In an ankle rehabilitation robot this lever lets a level shaft push a rod. The shaft has a hexagon of 14.92 mm across flats, 19 mm long, with a shoulder behind it and a 12 mm journal ahead of it; from the axis and that shoulder, the rod's ball centre lies 114 mm to the side (the left, seen from the journal's end), 2.5 mm down and 1 mm outward. The ball's socket has a foot 22 mm below the centre, on an axis that leans 27° from upright toward the shaft, and an M10 shank 14.5 mm long. The lever swings 27.5° up and 34.5° down over a base 109 mm below the axis, between two uprights, 58 mm wide, whose faces lie 1 mm behind and 19 mm ahead of the shoulder. When level it must let a 5 mm hexagon key pass vertically, 22 mm from the axis on the ball's side and 8.5 mm outward. The brake holds 84 N m, and the rod adds 1.2 kN along the shaft; nine a year.

The lever must fit a 20 mm gap beside the shaft, yet end in a pad that is tilted and centred almost on the shoulder's plane. So the arm is 17 mm wide and spreads into a 32 mm round pad only beyond the uprights. C45 suits it: a plasma-cut blank is milled in profile, then held tilted in soft jaws for the pad.

The pad is 14 mm thick, which gives the M10 shank full thread. Its lower edge has a 3 mm bevel, and at the lowest swing it stays 5 mm off the base.

A 7 mm hole passes the key and leaves 10 mm of arm, about 19 mm high. There 84 N m has fallen to 68 N m, which bends the section to about 115 MPa; the sideways 1.2 kN adds about 130.

The 32 mm hub is 18 mm long with a broached 15 mm hexagon. An M6 set screw takes up the 0.08 mm of play.

The model, in OpenSCAD:

```openscad
// Crank. The origin is on the shaft's axis, at the shoulder; y points up, z outward along the shaft, and the ball lies toward -x.

$fn = 96;
eps = 0.01;

EDGE = 0.5;  // how far the set screw's hole runs on past the hexagon's flat
FOOT_H = 10;
BASE_T = 15;  // thickness of the base
BASE_TOP = FOOT_H + BASE_T;
AXIS_H = 109;  // crank axes above the base
CRANK_AT = 218;
BRACKET_AT = 237;
HUB_HEX = 15;
BRACKET_SCREW_X = 22;
BRACKET_SCREW_Z = -10.5;
SOCKET_H = 22;
SHANK_D = 10;
STUD_L = 41;
ROD_L = 154;
ROD_SPAN = ROD_L + 2 * STUD_L;  // from ball to ball: both studs butt on the rod
PLATFORM_Z = 327;
UPPER_BALL = [95, 4];
ANCHOR_DROP = 33;
CRANK_R = 114;
CRANK_BALL_AT = 219;
ROD_RISE = sqrt(pow(ROD_SPAN, 2) - pow(norm(UPPER_BALL - [CRANK_BALL_AT, -CRANK_R]), 2));
LOWER_BALL = [-CRANK_R, PLATFORM_Z - ANCHOR_DROP - ROD_RISE - BASE_TOP - AXIS_H, CRANK_BALL_AT];  // beside the crank's axis, just below it, and its distance along the shaft from the robot's middle
HUB_D = 32;
HUB_L = 18;
ARM_W = 17;
ARM_ROOT_H = 20;
PAD_D = 32;
PAD_T = 14;
PAD_KNEE = 20;
PAD_BLEND = 34;
PAD_TILT = 27;
HUB_EDGE = 0.3;
PAD_BEVEL = 3;
BEVEL_REACH = 30;  // along the pad; past this the arm has risen clear of the bevel
SIDE_FILLET = 8.5;
PLAN_FILLET = 10;
HUB_SCREW_D = 6;
DRIVER_D = 7;

function polar(radius, angle) = radius * [cos(angle), sin(angle)];

function unit(v) = v / norm(v);

// A point of the pad seen along the shaft
function on_pad(along, down) =
    [LOWER_BALL[0], LOWER_BALL[1]] + polar(along, -PAD_TILT) - polar(down, 90 - PAD_TILT);

// Points of an arc about the origin
function arc(r, from, to, steps = 96) =
    [for (i = [0:steps]) polar(r, from + (to - from) * i / steps)];

// Arc that replaces an outer corner of a counterclockwise outline
function rounded(before, corner, after, r, steps = 16) =
    let (
        u = unit(before - corner),
        v = unit(after - corner),
        inward = unit(u + v),
        half = acos(u * v) / 2,
        centre = corner + inward * r / sin(half),
        middle = atan2(-inward[1], -inward[0])
    )
    [for (i = [0:steps]) centre + polar(r, middle + (2 * i / steps - 1) * (90 - half))];

// The pad's frame: x along the pad, z along the socket's axis, the ball at the origin
module at_pad(down = 0) {
    translate([LOWER_BALL[0], LOWER_BALL[1], LOWER_BALL[2] - CRANK_AT])
        rotate([-90, 0, -PAD_TILT])
            translate([0, 0, -down])
                children();
}

module fillet_inner(r) {
    offset(r = -r) offset(delta = r) children();
}

// The crank seen along its shaft: hub, tapered arm and the pad, which turns up toward the rod.
module crank_side() {
    tip = -PAD_D / 2 - eps;
    upper = [on_pad(tip, SOCKET_H), on_pad(PAD_KNEE, SOCKET_H)];
    lower = [on_pad(tip, SOCKET_H + PAD_T), on_pad(PAD_KNEE + 3, SOCKET_H + PAD_T)];
    lean = atan2(upper[1][1], upper[1][0]);
    root_top = polar(ARM_ROOT_H / 2, lean - 90);
    root_bottom = polar(ARM_ROOT_H / 2, lean + 90);
    fillet_inner(SIDE_FILLET) {
        polygon(concat(
            [root_top, upper[1], upper[0], lower[0]],
            rounded(lower[0], lower[1], root_bottom, SIDE_FILLET),
            [root_bottom]
        ));
        circle(d = HUB_D);
    }
}

// The crank seen along the socket's axis, in the pad's plane: the arm widens to the round pad.
module crank_plan() {
    inner = LOWER_BALL[2] - CRANK_AT;
    touch = atan2(inner, PAD_BLEND) + acos(PAD_D / 2 / norm([PAD_BLEND, inner]));
    far = 150;
    fillet_inner(PLAN_FILLET)
        polygon(concat(
            arc(PAD_D / 2, touch, 270),
            [[far, -PAD_D / 2], [far, inner], [PAD_BLEND, inner]]
        ));
}

module pad_outline() {
    intersection() {
        crank_plan();
        translate([-PAD_D, -PAD_D]) square([PAD_D + BEVEL_REACH, 2 * PAD_D]);
    }
}

module plan() {
    translate([0, 0, PAD_BEVEL]) linear_extrude(200 - PAD_BEVEL) crank_plan();
    hull() {
        translate([0, 0, -eps]) linear_extrude(eps) offset(delta = -PAD_BEVEL) pad_outline();
        translate([0, 0, PAD_BEVEL]) linear_extrude(eps) pad_outline();
    }
}

// With flats that face along x.
module hexagon(flats) {
    rotate(30) circle(r = flats / 2 / cos(30), $fn = 6);
}

module pad_hole() {
    at_pad(SOCKET_H + PAD_T)
        translate([0, 0, -2 * eps]) cylinder(d = SHANK_D, h = PAD_T + 4 * eps);
}

module hub_screw_hole() {
    depth = (HUB_D - HUB_HEX) / 2 + EDGE;
    translate([HUB_D / 2 - depth, 0, HUB_L / 2])
        rotate([0, 90, 0]) cylinder(d = HUB_SCREW_D, h = depth + eps);
}

module driver_hole() {
    translate([-BRACKET_SCREW_X, HUB_D / 2, BRACKET_AT + BRACKET_SCREW_Z - CRANK_AT])
        rotate([90, 0, 0]) cylinder(d = DRIVER_D, h = HUB_D + 6);
}

module crank() {
    difference() {
        union() {
            intersection() {
                translate([0, 0, ARM_W - PAD_D - eps])
                    linear_extrude(PAD_D + 2 * eps) crank_side();
                at_pad(SOCKET_H + PAD_T) plan();
            }
            cylinder(d = HUB_D, h = HUB_L);
        }
        translate([0, 0, -eps]) linear_extrude(HUB_L + 2 * eps) hexagon(HUB_HEX);
        translate([0, 0, -eps])
            cylinder(r1 = HUB_HEX / 2 + HUB_EDGE + eps, r2 = HUB_HEX / 2, h = HUB_EDGE + eps);
        pad_hole();
        hub_screw_hole();
        driver_hole();
    }
}

crank();
```
